Small cleaned parts drain in a loose sheet-steel basket that stands on the work shelf of a parts washer. Two feet hold the basket's floor off the shelf, so that fluid can get away.

- Datum: the centre of the basket's underside. The floor is flat to 88 mm either way along its length and 53 mm either way across.
- Its drain holes reach 43 mm from the centre in both directions and must stay open.
- Shelf: flat, with 6 mm holes 30 mm apart and a round-ended hand slot 24 mm wide and 90 mm long. The feet may not drop into these holes.
- Height: the basket is 64 mm tall, and the shut lid's lowest part over it is 86 mm above the shelf.
- Load: 200 N in the basket, which may rest on one foot when it is set down askew.
- Degreaser and grit; the foot may not trap them.
- 16,000 feet a year.

Between the last drain hole at 43 mm and the end of the flat floor at 88 mm there is a 45 mm strip at each end of the basket. A foot 30 mm wide fits there without covering a hole. I make it 90 mm long, across the basket, so it gives a wide stance and still stays on the flat.

The section is a channel, open downward and at both ends, so nothing collects in it. Its web lies against the basket for spot welding, and its two edges stand on the shelf. At 90 mm long they bridge the 6 mm holes and cannot drop in.

The hand slot sets the width. If the basket is turned so that a foot lies along the slot, both edges of a foot 20 mm wide are within its 24 mm width, and 6 mm off centre one end of the foot hangs over the opening and the basket can tip. Such a foot is 4 mm narrower than the slot. I make it 30 mm wide, 6 mm wider than the slot: one edge then always stands on the shelf, and from 53 to 83 mm from the centre the foot still clears the drain holes and stays on the flat.

It is 8 mm high. That lets fluid run away under the basket and leaves about 14 mm below the lid.

Sheet of 0.91 mm is enough: 200 N on two edges, together 164 mm², is 1.2 MPa, and 2.4 MPa where the hand slot leaves only one edge on the shelf. The foot is DC01 from a progressive die, which suits 16,000 a year, and it is painted with the basket.

The part in FreeCAD (millimetres):

```python
"""Basket foot, drawn upside down: its web lies on z = 0 and its open side faces up.

X runs across the basket. The origin, the centre of the web's outer face, goes against the
basket's underside, 68 mm from its centre along its length, one foot at each end.
"""

import FreeCAD as App
import Part
from FreeCAD import Vector

THIN = 0.91
RUNNER_L = 90
RUNNER_W = 30  # wider than the shelf's 24 mm hand slot
RUNNER_H = 8


def rounded_block(length, width, height, z, radius):
    """Block centred on X and Y, standing on z, with its long bottom edges rounded."""
    block = Part.makeBox(length, width, height, Vector(-length / 2, -width / 2, z))
    edges = [
        e for e in block.Edges
        if abs(e.Length - length) < 1e-6 and e.CenterOfMass.z < z + height / 2
    ]
    return block.makeFillet(radius, edges)


def trough(length, width, height, t):
    outer = rounded_block(length, width, height, 0, 2 * t)
    # the inside runs out through the open top
    inner = rounded_block(length, width - 2 * t, height, t, t)
    return outer.cut(inner)


result = trough(RUNNER_L, RUNNER_W, RUNNER_H, THIN)
Part.show(result)
```
